- Two of these cross the top of a welded aluminium frame and carry a tall lamp tower. 40 a year.
- Datum: middle of the length, top face. A 2 mm deck lies on the top face.
- Tower: M8 bolts come down from above at 120 mm either side. Each pulls or pushes with up to 250 N when the robot is about to tip sideways.
- Deck: M6 screws at 60 mm either side.
- Frame: 20 mm square posts below, centred 150 mm either side, and 20 mm square rails that meet the side face at the same places, level with the top.
- The thin side covers have inward flanges whose edges are 179 mm either side. They need something behind them when pushed in.
- One person does up the bolts from above, with nobody to hold nuts below.

With nobody to hold nuts below, the bolts need threads in the bearer itself. The wall of a 2 mm tube would hold fewer than two turns of M8. I therefore use solid 20 mm square 6063-T6 bar, which matches the posts and rails and welds to them.

It is sawn to length, and the M8 and M6 holes are drilled and tapped right through after welding, so that weld distortion doesn't shift them.

Strength is ample. A bolt's 250 N acts 30 mm from the post's middle, and the section through the M8 hole has a modulus of 800 mm³: 250 × 30 / 800 = 9 MPa. Even the softened metal near a weld carries that.

The bar is 357 mm long, so each end runs past its post and stops 0.5 mm from the cover's flange. A push on the cover is then taken by the frame.

The model, in CadQuery:

```python
"""Tower bearer, lying along x. The origin is the bar's centre, 10 mm below the top face."""

import cadquery as cq

SHEET = 2  # deck, trays, panels and wheel plates
BASE_W = 400
SKIRT_PLAY = 1  # a side, for the bends and the paint
SHELL_W = BASE_W - 2 * (SHEET + SKIRT_PLAY)
SHELL_PLAY = 0.5
FLANGE = 18
TUBE = 20
BEARER_L = SHELL_W - 2 * (FLANGE + SHELL_PLAY)  # its ends back the shell's upper flanges
TOWER_PITCH = 240  # four M8 on a square, over the bearers
DECK_SCREW_Y = 60

bearer = (
    cq.Workplane("XY")
    .box(BEARER_L, TUBE, TUBE)
    .faces(">Z")
    .workplane(origin=(0, 0, 0))
    .pushPoints([(-TOWER_PITCH / 2, 0), (TOWER_PITCH / 2, 0)])
    .hole(8)  # M8
    .faces(">Z")
    .workplane(origin=(0, 0, 0))
    .pushPoints([(-DECK_SCREW_Y, 0), (DECK_SCREW_Y, 0)])
    .hole(6)  # M6
)

result = bearer
```
